Under a camera's 60 mm wide aluminium tube hangs the gearmotor that tilts it, and this housing keeps the motor dry in a metre of water. The motor lies crosswise, its axis 23.5 mm below a flat on the tube. It is 20 mm across and 40 mm long; its front face is 22 mm left of the tube's middle, with two M2.5 threads 7.5 mm either side of the axis, for sealing screws with 5 mm heads, 2.1 mm high. A 4 mm shaft leaves to the left, sealed by a 4 × 1.5 mm O-ring, and drives a gear with up to 45 N. The wires go up into the tube 21.5 mm right of its middle, through a rubber grommet in a 4.5 mm hole. An M22 × 1.5 plug with a 6 mm thread and a 27 mm washer closes the right end. 25 a year.

To seal well, the housing should have few joints. I mill it from one 6061 bar, which can be welded to the tube: round below, 28 mm across, and flat on top where it meets the tube. It is 60 mm long, as wide as the tube.

The motor slides in from the right through a 20.5 mm bore. Only the last 12 mm are a close 20.02 mm pilot, which lines the shaft up with its O-ring. The ring sits in a 6.5 mm recess, 1.9 mm deep; round a 4 mm shaft that leaves 1.25 mm for the 1.5 mm cord, a squeeze of 17%. Pilot and recess are cut together after welding, so heat can't pull them out of line.

A 4.5 mm web closes the left end and takes the motor's screws. Their heads lie in a 3.5 mm deep recess, so nothing stands beyond the end face. At the right end an M22 thread takes the plug, and the 28 mm body just gives its washer a full seat. A 5.5 mm hole in the flat passes the wires.

CAD program (build123d, mm):

```python
"""Tilt pod. The motor's can is piloted in the end of the bore, in line with the shaft's O-ring. Its screws' heads lie in the recess.

The origin is on the motor's axis, below the tube's middle; z runs to the left and y up."""

from build123d import *

Y = (0, 1, 0)
SLIDING_FIT = 0.02
PINION_TEETH = 20
TILT_TEETH = 76
SERVO_D = 20
SERVO_SCREW = 7.5
TUBE = 60
LENS_Z = 5
TILT_POD, TILT_POD_X, TILT_MOTOR_X, TILT_WIRE_X, POD_NOSE_T, POD_RECESS_D = 28, TUBE / 2, 22, -21.5, 4.5, 21.5  # the pod is as long as the tube is wide
TILT_MOTOR_Z = -(PINION_TEETH + TILT_TEETH) / 2
POD_BORE, POD_THREAD, SHAFT_SEAL, SHAFT_HOLE = 20.5, (22, 1.5, 8), (6.5, 1.9), 4.3  # thread: diameter, pitch, depth; O-ring recess: diameter, depth
POD_PILOT = 12
SEALING_HOLE = 2.7
POD_SEAT = 0.5
POD_WIRE_HOLE = 5.5  # it clears the grommet in the tube's wall
POD_BACK = LENS_Z - TUBE / 2 + POD_SEAT - TILT_MOTOR_Z  # from the motor's axis to the pod's seat
UP = (Align.CENTER, Align.CENTER, Align.MIN)


def aim(point, way):
    """A place whose z points that way."""
    return Plane(point, z_dir=way).location


start, end = -TILT_POD_X, TILT_POD_X
pilot, mouth = (SERVO_D + SLIDING_FIT) / 2, TILT_MOTOR_X - POD_PILOT - start
with BuildPart() as pod:
    with BuildSketch():
        Circle(TILT_POD / 2)
        Rectangle(TILT_POD, POD_BACK, align=(Align.CENTER, Align.MIN))
    extrude(amount=end, both=True)
    with Locations(aim((0, 0, start), (0, 0, -1))):
        CounterBoreHole(POD_BORE / 2, POD_THREAD[0] / 2, POD_THREAD[2], mouth)
        Hole(pilot, TILT_MOTOR_X - start)
        CounterBoreHole(SHAFT_HOLE / 2, SHAFT_SEAL[0] / 2, TILT_MOTOR_X - start + SHAFT_SEAL[1])
    with Locations((0, 0, start + mouth)):
        Cone(POD_BORE / 2, pilot, 0.15, align=UP, mode=Mode.SUBTRACT)
    with Locations((0, 0, TILT_MOTOR_X + POD_NOSE_T)):
        Cylinder(POD_RECESS_D / 2, end, align=UP, mode=Mode.SUBTRACT)
    with Locations((SERVO_SCREW, 0), (-SERVO_SCREW, 0)):
        Cylinder(SEALING_HOLE / 2, end, align=UP, mode=Mode.SUBTRACT)
    with Locations(aim((0, POD_BACK, TILT_WIRE_X), Y)):
        Hole(POD_WIRE_HOLE / 2, POD_BACK)

result = pod.part
```
